We need a light crosswise bearer to hold up the mesh floor of a garden wagon between its axles. Three per wagon, 90,000 a year.

The bearers sit 155 mm apart and span between two channel side rails, open inward, with 513.6 mm between the insides of their webs. Inside height of the channels is 23 mm, of which the floor mesh on top of the bearer takes 2.5 mm. The mesh is tacked down along the bearer, so it wants a flat top.

The wagon's design load is 4,000 N spread over a bed 948 mm long; work out the bearer's share from its 155 mm strip. It lives outdoors and is coated with the bed. Every gram counts three times.

One strip's share is 4,000 x 155 / 948 = 654 N. Spread over a 513.6 mm span, that bends the bearer with 42 N·m at the middle.

Square tube, 20 x 20 mm with a 1 mm wall, fills the 20.5 mm available and has about 430 mm³ of section modulus, so the stress is just under 100 MPa. S235 is therefore enough, and the sag is little more than 1 mm. A flat 16 mm between the corner radii gives the mesh a seat to tack to.

There is nothing to drill or shape. The tube is sawn square to 513.6 mm, so its ends meet the webs inside the channels, where they can be welded. At 90,000 a year one saw cut per piece is all I want to spend on it.

The model, in OpenSCAD:

```openscad
// Floor bearer.

$fn = 96;

BOX_W = 533;
STRIP_T = 2;
LEAF_BORE = 4.6;
HINGE_OUT = LEAF_BORE / 2 + STRIP_T;
BED_W = round(BOX_W - 4 * HINGE_OUT);
RAIL_T = 1.2;
CROSS_H = 20;
BEARER_T = 1;
BEARER_R = 2;
CROSS_L = BED_W - 2 * RAIL_T;

module rounded_rect(size, r) {
    offset(r = r)
        offset(delta = -r)
            square(size, center = true);
}

module box_section(length, w, h, wall, r) {
    rotate([0, 90, 0])
        linear_extrude(height = length, center = true)
            difference() {
                rounded_rect([h, w], r);
                rounded_rect([h - 2 * wall, w - 2 * wall], r - wall);
            }
}

box_section(CROSS_L, CROSS_H, CROSS_H, BEARER_T, BEARER_R);
```
